- Needed: 80 a year, one in the tail of each flooded thruster.
- It keeps three motor wires, 2.4 mm each, off a collar that turns at 3,500 rpm, and leads them to a gland on the axis.
- Datum: rear face of the motor's bearing flange, z = 0, positive toward the tail.
- Collar: 13 mm across, z = 1.2 to 7.2; the shaft ends at 8.
- Wires: leave the flange 11.5 mm off the axis, at 0 degrees; the gland begins at z = 25.
- Tail cap: rim at z = 8, bore 34 mm, floor at 25, with flood holes at radius 13 (0, 120 and 240 degrees). The pod round the flange has a 50.4 mm bore.
- Three 2.9 mm screws at radius 22 (60, 180, 300 degrees) clamp cap, guide and flange.
- Flood holes in the flange at radius 15.5 (120 and 240 degrees) must stay fed.
- The wires are already potted into the motor at fitting.
- Four thrusters of each vehicle stand upright, tail down; four lie level, with 0 degrees up. The shaft's plain bush at the flange is made to run in water.

Three wires are hard to push through a closed, bent channel once they are potted into the motor. The guide has an open slot instead: the wires are laid in from the side, and the tail cap closes it.

Three wires of 2.4 mm make a bundle of 5.2, so the slot is 6 wide. It follows an S with a centre-line radius of 9 mm from 11.5 mm off the axis to the gland. Sintered PA12 gives this curved slot directly and is at home in water.

A disc of 50 x 8 mm fills the space between flange and cap and takes the screws' clamping. Behind it a 33.5 mm spigot enters the cap's bore with 0.25 mm of play all round. The cup over the collar is 14.6 across and 9 deep: 0.8 mm clear at the side and 1 mm behind the shaft. Between cup and slot at least 1.1 mm of wall remains. Two channels and 3 mm holes bring water to the flange and, in an upright thruster, let air out of the cup. In a level one they point down: with them alone, air would stay in the cup at the surface to 5 mm below the axis, all round the 6 mm shaft, and keep water from its bush. So a notch at 0 degrees, 4 mm wide and 2 deep from the flange's side, lets this air through the wall between cup and slot into the slot, which lies higher there. The 2.4 mm wires can't slip through the notch. They cross it, so they can't close it either, as one wire could close a narrow slit along its way.

CAD program (OpenSCAD, mm):

```openscad
// Lead guide. Covers the turning collar and shaft end; the wires are laid into its slot, which the tail cap closes. The rear face of the bearing flange is at z = -106 here, and the tail lies toward -z.

$fn = 96;
eps = 0.01;

CLEAR_3 = 3.4;  // clearance hole

POD_D = 56;
POD_END = -114;
TAIL_END = -136;
TAIL_WALL = 5;
GUIDE_T = 8;
GUIDE_PLAY = 0.5;
GUIDE_CUP = [14.6, 9];  // the cup over the collar: across and deep
GUIDE_SLOT = 6;
GUIDE_WATER = [4, 6];  // the water ways: across and deep
GUIDE_VENT = [4, 2];  // the notch from cup to slot: across and deep; less deep than a wire is thick
GUIDE_CHAMFER = 0.5;
SLEEVE_Z = POD_END + GUIDE_T;  // the bearing tube's back
POD_SCREWS = 22;
TAIL_BORE = 34;
SLEEVE_FLANGE = 50;
SLEEVE_FLANGE_T = 4;
FLOOD_R = 13;
SLEEVE_FLOOD_R = 15.5;
FLOOD_D = 3;
FLOOD_ANGLES = [120, 240];
LEAD_X = 11.5;
LEAD_BEND = 9;

end_z = TAIL_END + TAIL_WALL;
ARC_STEPS = 24;

// The S of the lead, or a line that lies so far outside it, as [x, z]: from the stator to its end in the gland.
function lead_way(out) =
    let (turn = acos(1 - LEAD_X / (2 * LEAD_BEND)),
         rise = LEAD_BEND * sin(turn),
         r1 = LEAD_BEND + out,
         r2 = LEAD_BEND - out)
    concat(
        [[LEAD_X + out, SLEEVE_Z + SLEEVE_FLANGE_T]],
        [for (i = [0:ARC_STEPS]) let (a = turn * i / ARC_STEPS)
            [LEAD_X - LEAD_BEND + r1 * cos(a), end_z + 2 * rise - r1 * sin(a)]],
        [for (i = [1:ARC_STEPS]) let (a = turn * (1 - i / ARC_STEPS))
            [LEAD_BEND - r2 * cos(a), end_z + r2 * sin(a)]]
    );

module body() {
    flange_r = SLEEVE_FLANGE / 2;
    tube_r = (TAIL_BORE - GUIDE_PLAY) / 2;
    bottom = end_z + GUIDE_PLAY;
    c = GUIDE_CHAMFER;
    rotate_extrude()
        polygon([
            [0, bottom], [tube_r - c, bottom], [tube_r, bottom + c],
            [tube_r, POD_END], [flange_r, POD_END],
            [flange_r, SLEEVE_Z - c], [flange_r - c, SLEEVE_Z], [0, SLEEVE_Z]
        ]);
}

// A groove in the flange's face, from the axis out along +x; size is across and deep.
module groove(length, size)
    translate([0, -size[0] / 2, -size[1]])
        cube([length, size[0], size[1] + eps]);

module lead_slot()
    rotate([90, 0, 0])
        linear_extrude(GUIDE_SLOT, center = true)
            polygon(concat(
                lead_way(-GUIDE_SLOT / 2),
                [[POD_D / 2, end_z], [POD_D / 2, SLEEVE_Z + SLEEVE_FLANGE_T]]
            ));

difference() {
    body();
    translate([0, 0, SLEEVE_Z]) {
        translate([0, 0, -GUIDE_CUP[1]])
            cylinder(d = GUIDE_CUP[0], h = GUIDE_CUP[1] + eps);
        for (angle = [60, 180, 300])
            rotate([0, 0, angle])
                translate([POD_SCREWS, 0, -GUIDE_T - eps])
                    cylinder(d = CLEAR_3, h = GUIDE_T + 2 * eps);
        groove(LEAD_X, GUIDE_VENT);  // air leaves a level thruster's cup at its top
        for (angle = FLOOD_ANGLES)  // water comes in to the bush at the flange, and air leaves an upright thruster's cup
            rotate([0, 0, angle]) {
                groove(SLEEVE_FLOOD_R + FLOOD_D, GUIDE_WATER);
                translate([FLOOD_R, 0, TAIL_END - SLEEVE_Z])
                    cylinder(d = FLOOD_D, h = SLEEVE_Z - TAIL_END + eps);
            }
    }
    lead_slot();
}
```
